This piece covers the oil tank inside a grab's drum and carries the whole drive, which is lowered in from above. Thirty a year. Polar positions are from the drum's axis.

- Entry: radius 395 mm. The tank's opening has a radius of 320 mm, with a seal round it.
- Six M12 screws at radius 350, every 60° from 0°. Guide pins, 31.4 mm, at radius 360, 150° and 340°.
- Central motor on a bell housing of 250 mm diameter: four M16 on radius 150, first at 155°.
- Valve block at radius 245, 200°: four M10, 152 × 92 apart, long side tangential. A 40.5 mm pipe neck passes 20.65 further out.
- Filter at radius 250, 330°: 100 mm bowl, four M10 on a 106 mm square, turned to 245°.
- Two G3/4 fittings at radius 285, 65° and 90°.
- Three steel posts, 56 × 19 mm, welded on top at 20°, 140° and 260°, from radius 197 to 253. They carry pipes, and the drive hangs from them when it is lowered in.
- Tank pressure up to 0.5 bar; no leaks through screw holes.

A flat disc lets the drive be built and wired on the bench, then lowered in as one. Its radius of 388 mm passes the entry with 7 mm to spare and covers the seal and screws.

The screw holes set the thickness. The M16 threads are 21 mm deep, and the drill's point ends about 28 mm down. A plate of 31.75 mm still closes them off from the oil, so they need no sealing.

Only what must reach the tank goes through: a 252 mm hole for the bell housing, 102 mm for the filter bowl, 44 mm for the pipe neck, and the two G3/4 threads. The M12 screws get 13.5 mm clearance holes outside the seal, and the guide pins 32 mm holes.

S355 is plasma-cut for the outline and large holes, where 1 mm a side is play enough. The rest is drilled and tapped.

The part in CadQuery (millimetres):

```python
"""Unit plate. The tank's cover: the whole power unit is built on it and lowered in as one."""

import math
import cadquery as cq


def sin(degrees):
    return math.sin(math.radians(degrees))


def cos(degrees):
    return math.cos(math.radians(degrees))


def tan(degrees):
    return math.tan(math.radians(degrees))


T32 = 31.75
CUT_PLAY = 1  # a side, where a plasma-cut hole takes another piece
M10 = (10, 1.5, 8.5)
M16 = (16, 2, 14)
G34 = (26.44, 1.814, 24.606)
TINES = 6
UNIT_R = 388
UNIT_BOLT_R = 350  # between the hose outlets above, so that a straight driver reaches them
GUIDE_R = 360
GUIDES = (150, 340)
GUIDE_HOLE = 32
MOTOR_BOLT_R = 150
MOTOR_SPIGOT = 250
BLOCK_AT, BLOCK_R = 200, 245
MOTOR_AT = BLOCK_AT - 90
FILTER_AT = 330
FILTER_R = 250
FILTER_BOWL = 100
FILTER_BOLT = 53
BREATHER_AT, SWITCH_AT, TANK_FITTING_R = 90, 65, 285
BLOCK_BOLT_X, BLOCK_BOLT_Y = 76, 46
VALVE_P = (0.8, -20.65)


def polar(r, angle, z=0):
    return (r * cos(angle), r * sin(angle), z)


def on_top(at, turn):
    """A workplane on the top face, turned about the vertical."""
    return cq.Workplane(cq.Plane(origin=at, xDir=polar(1, turn), normal=(0, 0, 1)))


def tapped(places, thread, tap_depth, depth):
    """The cutters for blind tapped holes, down from each of the places."""
    tap_r, r = thread[0] / 2, thread[2] / 2
    cutter = (
        cq.Workplane("XZ")
        .polyline([
            (0, 0),
            (tap_r, 0),
            (tap_r, -tap_depth),
            (r, -tap_depth),
            (r, -depth),
            (0, -depth - r * tan(90 - 118 / 2)),
        ])
        .close()
        .revolve(360, (0, 0, 0), (0, 1, 0))
        .val()
    )
    return places.eachpoint(lambda loc: cutter.moved(loc), True)


TOP = on_top((0, 0, T32), 0)
ON_BLOCK = on_top(polar(BLOCK_R, BLOCK_AT, T32), BLOCK_AT + 90)
ON_FILTER = on_top(polar(FILTER_R, FILTER_AT, T32), FILTER_AT - 85)

plate = (
    cq.Workplane("XY")
    .circle(UNIT_R)
    .extrude(T32)
    .copyWorkplane(TOP)
    .hole(MOTOR_SPIGOT + 2 * CUT_PLAY)
    .copyWorkplane(ON_FILTER)
    .hole(FILTER_BOWL + 2 * CUT_PLAY)
    .copyWorkplane(ON_BLOCK)
    .pushPoints([VALVE_P])
    .hole(44)
    .copyWorkplane(TOP)
    .pushPoints([polar(TANK_FITTING_R, a) for a in (BREATHER_AT, SWITCH_AT)])
    .hole(G34[0])
    .copyWorkplane(TOP)
    .polarArray(UNIT_BOLT_R, 0, 360, TINES)
    .hole(13.5)
    .copyWorkplane(TOP)
    .pushPoints([polar(GUIDE_R, a) for a in GUIDES])
    .hole(GUIDE_HOLE)
)

# the screws over the tank end blind
plate = (
    plate
    .cut(tapped(TOP.polarArray(MOTOR_BOLT_R, MOTOR_AT + 45, 360, 4), M16, 21, 24))
    .cut(tapped(ON_BLOCK.rarray(2 * BLOCK_BOLT_X, 2 * BLOCK_BOLT_Y, 2, 2), M10, 19, 23))
    .cut(tapped(ON_FILTER.rarray(2 * FILTER_BOLT, 2 * FILTER_BOLT, 2, 2), M10, 17, 22))
)

result = plate
```
